In a bin picking cell, a small rotary actuator holds each part while the arm changes its grip. Please design the post under it. The post stands on a hollow steel beam 150 mm wide and 100 mm high with 5 mm walls, whose top is z = 0, and carries a steel plate 130 × 150 × 15 mm with its underside at z = 630. Both joints are permanent.

M6 threads for the actuator go through the plate at ±50 mm along its short side and ±60 mm along its long side; leave them open below. Actuator, magnet and part weigh about 10 kg together. The actuator gives up to 54 N m about a level axis, and the top of the post should move less than 0.1 mm under it. Indoors, with oil mist. 50 a year.

A square tube sawn to 615 mm stands on a foot, 120 mm of 130 × 15 mm flat bar. The two take four cuts and no machining. S235 suits the welds between them and those to beam and plate.

The room for welding sets the width. At 100 mm the tube leaves 15 mm of the foot free on each side across the beam and 10 mm along it, and the M6 holes start 57 mm from the middle, 7 mm outside the tube's face.

With a 5 mm wall the second moment is about 2.7 × 10⁶ mm⁴, corners rounded. The actuator's 54 N m then moves the top by 54,000 × 615² / (2 × 210,000 × 2.7 × 10⁶) = 0.02 mm by the tube's own bending, and the stress in it is about 1 MPa. The tube stays plain, as everything else is screwed to the plate above.

The foot is there because the beam's top wall gives more than the tube. With the tube straight on the beam, that wall is on each side a strip 5 mm thick and 22.5 mm wide, up to the middle of the beam's side wall. With its outer edge held stiffly, a strip takes 210,000 × 5³ / 22.5³ = 2,300 N per mm of deflection and mm of length, so the two resist tilting with 2 × 2,300 × 100³ / 12 = 3.8 × 10⁸ N mm per radian. That would move the top a further 54,000 × 630 / (3.8 × 10⁸) = 0.09 mm, and up to four times as much if the side walls let the edge turn. With the tube's own bending that makes roughly 0.1 to 0.4 mm, which misses the 0.1 mm.

The foot lies 130 mm across the beam and 120 mm along it, and is welded to the beam all round. Of each strip's 22.5 mm, the inner 15 mm are now 15 mm thick, and only the outer 7.5 mm are still 5 mm thick. Even with its outer edge free to turn, a strip takes 210,000 / (4 × (7.5³ / 5³ + (22.5³ − 7.5³) / 15³)) = 7,900 N per mm of deflection and mm of length. Over the tube's 100 mm the two resist tilting with 2 × 7,900 × 100³ / 12 = 1.3 × 10⁹ N mm per radian, and the top moves a further 54,000 × 630 / (1.3 × 10⁹) = 0.03 mm. That is about 0.05 mm in all, within the 0.1 mm.

The cables of actuator and magnet come along the beam and climb the post 56 and 53 mm from its middle, where they would meet the foot's edge. Whoever runs them is asked to keep both 10 mm further out.

The model, in build123d:

```python
"""Stand."""

from build123d import *

CASTER_H = 100
PAD_T = 15
BEAM_H = 100
BEAM_WALL = 5
BASE_LOW = CASTER_H + PAD_T
BASE_TOP = BASE_LOW + BEAM_H
STAND = 100
STAND_TOP = 860
STAND_FOOT = (130, 120, 15)  # across the beam, along it, thickness; it takes the load out toward the beam's side walls
PX, NX, PY, NY, PZ, NZ = (Vector(v) for v in ((1, 0, 0), (-1, 0, 0), (0, 1, 0), (0, -1, 0), (0, 0, 1), (0, 0, -1)))


def steel_tube(w, h, wall, length):
    """Rectangular hollow section along z from 0."""
    with BuildSketch() as section:
        RectangleRounded(w, h, 2 * wall)
        RectangleRounded(w - 2 * wall, h - 2 * wall, wall, mode=Mode.SUBTRACT)
    return extrude(section.sketch, length, dir=PZ)


with BuildPart() as stand:
    steel_tube(STAND, STAND, BEAM_WALL, STAND_TOP - PAD_T - BASE_TOP - STAND_FOOT[2])
    Box(*STAND_FOOT, align=(Align.CENTER, Align.CENTER, Align.MAX))  # the foot, welded under the tube

result = Pos(0, 0, STAND_FOOT[2]) * stand.part  # the foot's underside lies on the beam, z = 0
```
